This body ends a welding robot's forearm and holds its tilting head between two cheeks. From the wrist centre: x forward, y sideways, z up, in mm.

- Rear joint at x −134: four M6 at y ±20, z ±35; 5 mm dowels at z ±38; a 50 mm hose passage in the middle.
- Head: 88 wide, sweeping an 85 radius.
- Each cheek, on the y axis: a 78 mm ring gear, a 25 × 41 × 8 bearing at y 51.5 to 59.5, and a seal 37 across inside it. A ring on the chamber's floor clamps the bearing with six M3 on a 47 mm circle.
- Each cheek's outer face, at y ±73: a cover with a gasket, held by six M3. Four are 44 mm from the y axis, at 60°, 115°, 245° and 300° from +x toward +z; two are at z 0, x −58 and 47.
- Two pinion shafts along x, at y 57, z −17.5 and y −57, z 17.5. Each has a 12 × 16 × 10 needle bearing at x −40 to −50 and a 6 × 19 × 12 thrust bearing at x −116.5 to −128.5.
- Tilting peak 40 N m, which pushes a pinion with up to 2.3 kN.
- Greased gears, IP54, low weight.
- 800 a year.

Weight at the end of a long arm is dear, and the shape is full of hollows, so it is cast in A356. At 800 a year a sand mould with one core suits it. The core forms slot, hose passage and gear chambers.

The slot is 92 mm wide, 2 mm clear of the head on each side. Its floor lies 90 mm behind the axis, 5 mm beyond the head's sweep.

Each ring gear runs in an 80 mm chamber open to the outside, so gears and bearings go in from there. Both cheeks are bored in line in one clamping, because bearings out of line would bind the head. The pinion bores run in from the rear face. A ring nut in an M22 × 1 thread holds each thrust bearing, and takes the 2.3 kN when it acts rearward. A shoulder in the bore takes it the other way.

The mould parts at y 0. The outer cast faces draw at about 1.2° and carry 3 mm of stock where they are milled. A flat rear face would lie along the draw and tear the sand as the pattern leaves it. So it is cast with a lean of 1.2° to each side, which takes its stock from 3 mm at the sides to 4.5 mm at y 0, and is milled flat. Each chamber has a grease port above and below.

CAD program (build123d, mm):

```python
"""Fork."""

import math
from bisect import bisect
from functools import cache
from itertools import accumulate
from typing import NamedTuple
from build123d import *

class Side(NamedTuple):
    """A flat face of a piece. Points on it are (y, z), (x, z) or (x, y); sign turns the plane's normal out of the metal."""
    plane: Plane
    sign: int

    @property
    def out(self):
        return self.plane.z_dir * self.sign

    def lifted(self, by):
        return Side(self.plane.offset(by * self.sign), self.sign)

    def at(self, point=(0, 0), depth=0, turn=0):
        """The place of a part on this face: z out of the metal, x at the angle turn."""
        origin = self.plane.from_local_coords((*point, 0)) - self.out * depth
        return Plane(origin, self.plane.x_dir.rotate(Axis((0, 0, 0), self.plane.z_dir), turn), self.out).location


def front(x):
    return Side(Plane.YZ.offset(x), 1)


def rear(x):
    return Side(Plane.YZ.offset(x), -1)


def near(y):
    return Side(Plane.XZ.offset(-y), 1)


def far(y):
    return Side(Plane.XZ.offset(-y), -1)


def top(z):
    return Side(Plane.XY.offset(z), 1)


def under(z):
    return Side(Plane.XY.offset(z), -1)


class Flat(NamedTuple):
    """A milled face: all that stands on it within the outline is cut away, up to the height."""
    side: Side
    corners: list
    height: float = 10


class Bore(NamedTuple):
    """A stepped bore, (diameter, depth) from the face inward, with a lead-in; where an O-ring enters, that is a cone of 30 degrees."""
    side: Side
    point: tuple
    steps: list
    lead_in: bool = True
    cone: float = 0  # its length


class Holes(NamedTuple):
    """A pattern of like holes: drilled, reamed or tapped, under a counterbore or countersink of head across and sink deep."""
    side: Side
    points: list
    d: float
    depth: float
    pitch: float = 0
    head: float = 0
    sink: float = 0
    pilot: float = 0  # depth of the tap drill
    reamed: bool = False
    cone: bool = False
    blind: bool = False

    @property
    def seats(self):
        return [self.side.at(point, 0 if self.cone else self.sink) for point in self.points]


class Gear(NamedTuple):
    module: float
    teeth: int
    width: float
    bore: float
    backlash: float = 0.05  # its share, in modules

    @property
    def r(self):
        return self.module * self.teeth / 2

    @property
    def tip(self):
        return self.r + self.module


class Hypoid(NamedTuple):
    """A high-ratio hypoid set: the ring's teeth lie between two radii, and the pinion passes its axis at the offset."""
    teeth: int
    starts: int
    inner: float
    outer: float
    offset: float
    root: float  # the pinion's root radius at its small end
    depth: float  # of the pinion's thread
    lead: float
    play: float  # a side, along the pinion
    hand: int = 1

    @property
    def ratio(self):
        return self.teeth / self.starts

    @property
    def middle(self):
        return self.along((self.inner + self.outer) / 2)

    def along(self, radius):
        return math.sqrt(radius**2 - self.offset**2)

    def height(self, along, share=0):
        """The pinion's radius, at a share of the thread's depth."""
        return self.root + HYPOID_SLOPE * (along - self.along(self.inner)) + share * self.depth

    def face(self, radius):
        return radius, self.height(self.along(radius), TIP_ROOM)

    def half_thread(self, share):
        """Half the thread's width along the pinion."""
        return self.lead / self.starts / 4 - (share - 0.5) * self.depth * math.tan(math.radians(HYPOID_FLANK))

    def flank(self, along, side, share):
        """Where the ring's flank lies beside a thread that stands at along: as the two turn, the thread passes it by just the play."""
        height, y = self.height(along, share), along + side * self.half_thread(share)

        def gap(turn):
            u, v = polar(y, turn + 90, polar(self.offset, turn))
            thread = along + self.lead * (self.ratio * turn + math.degrees(math.atan2(u - self.offset, height))) / 360
            return side * (v - thread) - self.half_thread((math.hypot(u - self.offset, height) - self.height(v)) / self.depth)

        for _ in range(4):
            y -= side * (min(gap(math.degrees(height / along) * k / 400) for k in range(-200, 201)) - self.play)
        return self.offset, self.hand * y, height


class Motor(NamedTuple):
    frame: float
    flange: float
    stator: float
    brake: float
    encoder: float
    spigot: float
    spigot_height: float
    circle: float
    screw: float
    shaft: float
    shoulder: float
    tip: float
    end_screw: float
    torque: float
    amps: float

    @property
    def length(self):
        return self.stator + self.brake + self.encoder

    @property
    def across(self):
        return self.circle - SOCKET_HEAD[self.screw][0] - 4

    @property
    def tail(self):
        return -self.stator - self.brake - 4

    @property
    def cap(self):
        return 0.38 * self.across

    @property
    def journal(self):
        return round(1.3 * self.shaft)

    @property
    def holes(self):
        return cleared(under(-self.flange), circle(self.circle, 4, 45), self.screw, self.flange)

    @property
    def end_tap(self):
        return tapped(top(self.tip), [(0, 0)], self.end_screw, 12)


def polar(radius, angle, centre=(0, 0)):
    return centre[0] + radius * math.cos(math.radians(angle)), centre[1] + radius * math.sin(math.radians(angle))


def circle(d, count, first=0, centre=(0, 0)):
    return [polar(d / 2, first + 360 * k / count, centre) for k in range(count)]


def grid(us, vs):
    return [(u, v) for u in us for v in vs]


def oblong(u0, u1, v0, v1, r):
    """An outline is a list of corner circles (u, v, radius), anticlockwise; a negative radius is a hollow corner."""
    return [(u0 + r, v0 + r, r), (u1 - r, v0 + r, r), (u1 - r, v1 - r, r), (u0 + r, v1 - r, r)]


def housed(bearing):
    return bearing[1] - BEARING_GRIP


def cupped(bearing):
    return bearing[1] - CUP_GRIP


def tapped(side, points, size, depth, through=False):
    return Holes(side, points, size, depth, PITCH[size], pilot=depth if through else depth + 3 * PITCH[size])


def cleared(side, points, size, depth, sink=0):
    return Holes(side, points, CLEARANCE[size], depth, head=COUNTERBORE[size] if sink else 0, sink=sink)


def dowelled(side, points, d, depth):
    return Holes(side, points, d, depth, reamed=True)


def small_ports(side, points, depth):
    """Ports M8 x 1 for DIN 906 plugs, which lie flush; short ones are tapped through."""
    return Holes(side, points, 8, depth if depth < 15 else 10.5, 1, pilot=depth)


def zero_mark(side, point, depth=3):
    """One of the two holes that stand in line when their axis is at zero."""
    return Holes(side, [point], 3, depth, blind=True)


PITCH = {3: 0.5, 4: 0.7, 5: 0.8, 6: 1, 8: 1.25, 10: 1.5, 12: 1.75}
CLEARANCE = {3: 3.4, 4: 4.5, 5: 5.5, 6: 6.6, 8: 9, 10: 11, 12: 13.5}
COUNTERBORE = {3: 6, 4: 8, 5: 10, 6: 11, 8: 14, 10: 17}
SOCKET_HEAD = {3: (5.5, 2.5), 4: (7, 3), 5: (8.5, 4), 6: (10, 5), 8: (13, 6), 10: (16, 8), 12: (18, 10)}  # ISO 4762: head, key
DRAFT = 1.2
STOCK = 3  # on cast faces that are machined
LEAD_IN = 0.5
BEARING_GRIP = 0.01
CUP_GRIP = 0.025
AS_HARDENED = 0.08  # backlash in modules of a gear whose flanks aren't ground
HYPOID_SLOPE, HYPOID_FLANK, TIP_ROOM = 0.07, 25, 0.15  # the pinions' taper and flank angle; room at the tips, in tooth depths
ORIGIN = (0, 0)
WRIST_MOTOR = Motor(frame=40, flange=6, stator=72, brake=32, encoder=20, spigot=30, spigot_height=2.5, circle=46, screw=3,
                    shaft=6, shoulder=17, tip=25, end_screw=0, torque=0.48, amps=1)
WRIST_PINION, WRIST_WHEEL = Gear(0.6, 21, 8, WRIST_MOTOR.shaft, AS_HARDENED), Gear(0.6, 44, 6.5, 6, AS_HARDENED)
J5_HYPOID = Hypoid(teeth=72, starts=2, inner=31, outer=39, offset=17.5, root=4, depth=1.1, lead=3.6, play=0.003)
CHEEK_BEARING, WRIST_SHAFT_BEARING, NEEDLE_BEARING = (25, 41, 8), (6, 19, 12), (12, 16, 10)
CHEEK_SEAL = (30, 37, 4)
WRIST_PASSAGE = 50
WRIST_SHAFT = (57, -J5_HYPOID.offset)  # on the far side; the near side is the same, turned half round the forearm
WRIST_MESH = 180 - math.degrees(math.asin(J5_HYPOID.offset / (WRIST_PINION.r + WRIST_WHEEL.r)))
WRIST_MOTOR_AT = polar(WRIST_PINION.r + WRIST_WHEEL.r, WRIST_MESH, WRIST_SHAFT)
WRIST_SHAFTS, WRIST_MOTORS = ([(y, z), (-y, -z)] for y, z in (WRIST_SHAFT, WRIST_MOTOR_AT))
FORK_BOLTS, FORK_DOWELS = grid([-20, 20], [-35, 35]), grid([0], [-38, 38])
FORK_REAR = -134
SLOT_FLOOR = -90
SLOT = 46
FORK_ROWS = [(FORK_REAR - STOCK, -48, 48, -72, 72, 5, 0), (-80, -46, 47, -69, 69, 5, 0), (-15, -45, 45, -68, 68, 5, 0)]
CHEEK_FACE = 73
CHEEK_SEAT = 51.5
CHEEK_OUTLINE = [(-18, 0, 49), (0, 0, 50.5), (43, 0, 14), (0, 0, 50.5)]
CHEEK_RAMP = [(40, [(-52, 0, 40), (-10, 0, 39)]), (65, [(-52, 0, 39.5), (-10, 0, 38.5)]), (CHEEK_FACE + 1, [(-26, 0, 39), (-10, 0, 38)])]
CHEEK_CHAMBER, CHEEK_FLOOR = 80, 57.5
CHEEK_RING_BOLTS = circle(47, 6)
CHEEK_BOLTS = [polar(44, angle) for angle in (60, 115, 245, 300)] + grid([-58, 47], [0])
THRUST_AT = 116.5
NEEDLE_AT = 40
RING_NUT = (13, 22, 5)  # bore, thread M22 x 1, height; it clamps the thrust bearing's outer ring
CHEEK_SIDES = (far(CHEEK_FACE), near(-CHEEK_FACE))
FORK_FLATS = [Flat(rear(FORK_REAR), oblong(-90, 90, -70, 70, 5)), *(Flat(side, oblong(-95, 70, -70, 70, 5)) for side in CHEEK_SIDES)]
FORK_RIDGE = FORK_REAR - STOCK - CHEEK_FACE * math.tan(math.radians(DRAFT))  # the cast rear face at the mould's parting
FORK_REAR_DRAFT = [Flat(Side(Plane((FORK_RIDGE, 0, 0), (0, 0, 1), (-1, way * math.tan(math.radians(DRAFT)), 0)), 1), oblong(-60, 60, -80, 80, 5))
                   for way in (-1, 1)]
FORK_BORES = [*(Bore(side, ORIGIN, [(CHEEK_CHAMBER, CHEEK_FACE - CHEEK_FLOOR), (housed(CHEEK_BEARING), CHEEK_FACE - CHEEK_SEAT),
                                    (CHEEK_SEAL[1], CHEEK_FACE - SLOT + 1)]) for side in CHEEK_SIDES),
              *(Bore(rear(FORK_REAR), at, [(housed(WRIST_SHAFT_BEARING), -FORK_REAR - THRUST_AT)], False) for at in WRIST_SHAFTS)]
FORK_SHAFT_HOLES = Holes(rear(FORK_REAR), WRIST_SHAFTS, cupped(NEEDLE_BEARING), -FORK_REAR - NEEDLE_AT + 0.5, head=NEEDLE_BEARING[1] + 0.2,
                         sink=-FORK_REAR - NEEDLE_AT - NEEDLE_BEARING[2] - 1, reamed=True)
FORK_PINION_HOLES = Holes(rear(-NEEDLE_AT), WRIST_SHAFTS, NEEDLE_BEARING[0] + 0.8, 16)
RING_NUT_TAPS = Holes(rear(FORK_REAR), WRIST_SHAFTS, RING_NUT[1], 7, 1, pilot=8.5)
FORK_HOLES = cleared(front(SLOT_FLOOR), FORK_BOLTS, 6, SLOT_FLOOR - FORK_REAR, 11)
FORK_PINS = dowelled(rear(FORK_REAR), FORK_DOWELS, 5, 8)
CHEEK_TAPS = [tapped(side, CHEEK_BOLTS, 3, 7) for side in CHEEK_SIDES]
CHEEK_RING_TAPS = [tapped(side.lifted(CHEEK_FLOOR - CHEEK_FACE), CHEEK_RING_BOLTS, 3, 7) for side in CHEEK_SIDES]
FORK_PORTS = [small_ports(side, grid([0], [-63, 63]), 11) for side in (top(49.3), under(-49.3))]
FORK_MARK = zero_mark(top(49.5), (0, -SLOT - 4))


def rib(x, y0, y1, z0, z1, n, mid, slope):
    """The outline across X at x: y0 to y1 wide at height mid, z0 to z1 high. n: 2 an ellipse, 3 full, 6 nearly square;
    (above, below) if they differ. Both halves lean in from mid by slope, the draft."""
    y, half, edges = (y0 + y1) / 2, (y1 - y0) / 2, []
    for high, power in zip((z1 - mid, z0 - mid), n if isinstance(n, tuple) else (n, n)):
        lean = min(slope * abs(high), 0.6 * half)
        turns = [k * math.pi / 400 for k in range(401)]
        rise = [abs(math.sin(t)) ** (2 / power) if 0 < k < 400 else 0 for k, t in enumerate(turns)]
        fine = [Vector(x, y + (half - lean * r) * math.copysign(abs(math.cos(t)) ** (2 / power), math.cos(t)), mid + high * r)
                for t, r in zip(turns, rise)]
        run = [0, *accumulate((b - a).length for a, b in zip(fine, fine[1:]))]
        spots = [(bisect(run, s := run[-1] * k / 12) - 1, s) for k in range(1, 12)]
        points = [fine[0], *(fine[i] + (fine[i + 1] - fine[i]) * ((s - run[i]) / (run[i + 1] - run[i])) for i, s in spots), fine[-1]]
        ways = [Vector(0, -lean, way * high).normalized() * (run[-1] / 12) for way in (1, -1)]
        edges.append(Edge.make_spline(points, ways, parameters=list(range(13)), scale=False))
    return Wire(edges)


def rounded(s, depth, how):
    """Rows that close the end s over depth: a "dome", a barrel about "y" or "z" (which narrows at its tip, for draft), or "flat" with an edge of that radius."""
    x, y0, y1, z0, z1, n, mid = s
    y, out = (y0 + y1) / 2, []
    for f in (0.12, 0.2, 0.3, 0.4, 0.5, 0.6, 0.7, 0.8, 0.87, 0.93, 0.97, 0.99, 1):
        fy, fz = {"dome": (f, f), "y": (1, f), "z": (f, 1 - (1 - f) ** 4 * 1.3), "flat": (1, 1)}[how]
        edge = abs(depth) * (1 - f) * (how == "flat")
        out.append((x + depth * (1 - math.sqrt(1 - f * f)), y + (y0 - y) * fy + edge, y + (y1 - y) * fy - edge, mid + (z0 - mid) * fz + edge,
                    mid + (z1 - mid) * fz - edge, n, mid))
    return out


def even(rows):
    """Rows at even steps, on curves that pass through the given ones and never overshoot them: a loft through uneven sections bulges."""
    flat = [(*r[:5], *(r[5] if isinstance(r[5], tuple) else (r[5], r[5])), r[6]) for r in rows]
    steps = [math.hypot(b[0] - a[0], max(abs(v - u) for u, v in zip(a[1:5], b[1:5]))) for a, b in zip(flat, flat[1:])]
    rates = [[(v - u) / h for u, v in zip(a, b)] for a, b, h in zip(flat, flat[1:], steps)]
    slopes = [rates[0], *([2 * p * q / (p + q) if p * q > 0 else 0 for p, q in zip(a, b)] for a, b in zip(rates, rates[1:])), rates[-1]]
    out, count = [], min(max(round(sum(steps) / 15), 20), 40)
    for i in range(count):
        s, k = i * sum(steps) / (count - 1), 0
        while k < len(steps) - 1 and s > steps[k]:
            s, k = s - steps[k], k + 1
        t, h = s / steps[k], steps[k]
        r = [(1 + 2 * t) * (1 - t) ** 2 * a + t * (1 - t) ** 2 * h * p + t * t * (3 - 2 * t) * b + t * t * (t - 1) * h * q
             for a, b, p, q in zip(flat[k], flat[k + 1], slopes[k], slopes[k + 1])]
        out.append((*r[:5], (r[5], r[6]), r[7]))
    return out


def laid(rows, wall, start, end, past):
    rows = [(*r[:5], r[5] if len(r) > 5 else 2.5, r[6] if len(r) > 6 else (r[3] + r[4]) / 2) for r in rows]
    if wall:
        slope = lambda k, i: (rows[min(k + 1, len(rows) - 1)][i] - rows[max(k - 1, 0)][i]) / (rows[min(k + 1, len(rows) - 1)][0] - rows[max(k - 1, 0)][0])
        rows = [(r[0], *(r[i] + wall * math.hypot(1, slope(k, i)) * (1 if i % 2 else -1) for i in range(1, 5)), *r[5:]) for k, r in enumerate(rows)]
    for way, how in ((1, start), (-1, end)):
        first, rest = (rows[0], rows[1:]) if way > 0 else (rows[-1], rows[-2::-1])
        first = (first[0] + way * (wall if how else -past * bool(wall)), *first[1:])
        rows = ((rounded(first, way * max(how[0] - wall, 1), how[1]) if how else [first]) + rest)[::way]
    return even(rows)


def body(rows, wall=0.0, start=None, end=None, at=Plane.XZ):
    """A smooth solid along X through rows (x, y0, y1, z0, z1, n, mid); with wall, the room inside it.

    The rows' y and z count in the plane at: on XZ, their y is up and their z sideways."""
    rows = laid(rows, wall, start, end, 1)
    beside = [(rows[max(k - 1, 0)], rows[min(k + 1, len(rows) - 1)]) for k in range(len(rows))]
    steep = [min(math.hypot(1, max(abs(b[1] - a[1]), abs(b[2] - a[2])) / (b[0] - a[0])), 4) for a, b in beside]
    return Solid.make_loft([at * rib(*r, math.tan(math.radians(DRAFT)) * s) for r, s in zip(rows, steep)])


def corner_arcs(corners):
    """For each corner circle, the angle at which the outline meets it and how far it runs round it."""
    normals = [math.degrees(math.atan2(b[1] - a[1], b[0] - a[0]) - math.acos((a[2] - b[2]) / math.dist(a[:2], b[:2])))
               for a, b in zip(corners, corners[1:] + corners[:1])]
    return [(normals[k - 1], (normals[k] - normals[k - 1]) % 360 - (360 if r < 0 else 0)) for k, (_, _, r) in enumerate(corners)]


def outline(corners, side=top(0), inset=0):
    """The face within the corner circles and their tangents."""
    if len(corners) == 1:
        return side.plane * Face(Wire.make_circle(corners[0][2] - inset, Plane((*corners[0][:2], 0))))
    arcs = [[polar(r - inset, start + swing * f, (u, v)) for f in (0, 0.5, 1)] for (u, v, r), (start, swing) in zip(corners, corner_arcs(corners))]
    edges = [edge for arc, after in zip(arcs, arcs[1:] + arcs[:1]) for edge in (Edge.make_three_point_arc(*arc), Edge.make_line(arc[2], after[0]))]
    return side.plane * Face(Wire(edges))


def tapered(sections, edge=0, inset=0):
    """A solid ruled along y through sections (y, outline), its last edge rounded."""
    solid = Solid.make_loft([outline(corners, near(y), inset).outer_wire() for y, corners in sections], ruled=True)
    last = [e for e in solid.edges() if all(abs(e.position_at(t).Y - sections[-1][0]) < 0.001 for t in (0, 0.5))]
    return solid.fillet(edge, last) if edge else solid


def drafted(corners, y0, y1, edge=0, draft=DRAFT):
    """A prism along y that has its outline at y0 and draws toward y1."""
    lean = abs(y1 - y0) * math.tan(math.radians(draft))
    return tapered([(y0, corners), (y1, [(u, v, r - lean) for u, v, r in corners])], edge)


def prism(corners, side, height):
    return Solid.extrude(outline(corners, side), side.out * height)


def half_section(profile):
    """The sketch (radius, z) of a round piece."""
    return Face(Wire.make_polygon([(r, 0, z) for r, z in profile]))


def turned(profile, place=Location()):
    return Solid.revolve(half_section(profile), 360, Axis.Z).moved(place)


def hole_section(holes):
    r, depth = holes.d / 2, holes.depth
    mouth = [(r, 0)]
    if holes.head:
        mouth = [(holes.head / 2, 0), *([] if holes.cone else [(holes.head / 2, -holes.sink)]), (r, -holes.sink)]
    core = (holes.d - holes.pitch) / 2
    floor = [(core, -depth), (core, -holes.pilot), (0, -holes.pilot)] if holes.pilot > depth else [(0, -depth)]
    return [(0, 0), *mouth, (r, -depth), *floor]


def bore_section(seat):
    wide, deep = (seat.cone * math.tan(math.radians(30)), seat.cone) if seat.cone else (LEAD_IN, LEAD_IN)
    profile, z = ([(0, 0), (seat.steps[0][0] / 2 + wide, 0)], -deep) if seat.lead_in else ([(0, 0)], 0)
    for d, depth in seat.steps:
        profile += [(d / 2, z), (d / 2, -depth)]
        z = -depth
    return profile + [(0, z)]


def face_off(*flats):
    for flat in flats:
        add(prism(flat.corners, flat.side, flat.height), mode=Mode.SUBTRACT)


def bore(*seats):
    for seat in seats:
        add(turned(bore_section(seat), seat.side.at(seat.point)), mode=Mode.SUBTRACT)


def drill(*patterns):
    add([turned(hole_section(holes), holes.side.at(point)) for holes in patterns for point in holes.points], mode=Mode.SUBTRACT)


@cache
def fork_body():
    with BuildPart() as fork:
        for way in (-1, 1):
            add(drafted(CHEEK_OUTLINE, 0, way * (CHEEK_FACE + STOCK)))
            add(tapered([(way * y, corners) for y, corners in CHEEK_RAMP]))
        add(body(FORK_ROWS))
        add(Solid.extrude(fork.faces().sort_by(Axis.X)[0], rear(0).out * 2))  # more stock behind, which leans to each side for draft
        face_off(*FORK_REAR_DRAFT)
    return fork.part


@cache
def fork_core():
    with BuildPart() as core:
        add(prism(oblong(SLOT_FLOOR, 70, -SLOT, SLOT, 10), top(-60), 120))
        add(prism([(0, 0, WRIST_PASSAGE / 2 + 0.5)], front(FORK_REAR - 8), 60))
        for side in CHEEK_SIDES:
            add(turned([(0, -33), (15.5, -33), (15.5, -12.5), (36.5, -12.5), (36.5, 9), (0, 9)], side.at()))  # gear chamber and bearing seat
    return core.part


with BuildPart() as fork:
    add(fork_body())
    add(fork_core(), mode=Mode.SUBTRACT)
    face_off(*FORK_FLATS)
    bore(*FORK_BORES)
    drill(RING_NUT_TAPS)
    drill(FORK_SHAFT_HOLES, FORK_PINION_HOLES, FORK_HOLES, FORK_PINS, *CHEEK_TAPS, *CHEEK_RING_TAPS, *FORK_PORTS, FORK_MARK)

result = fork.part
```
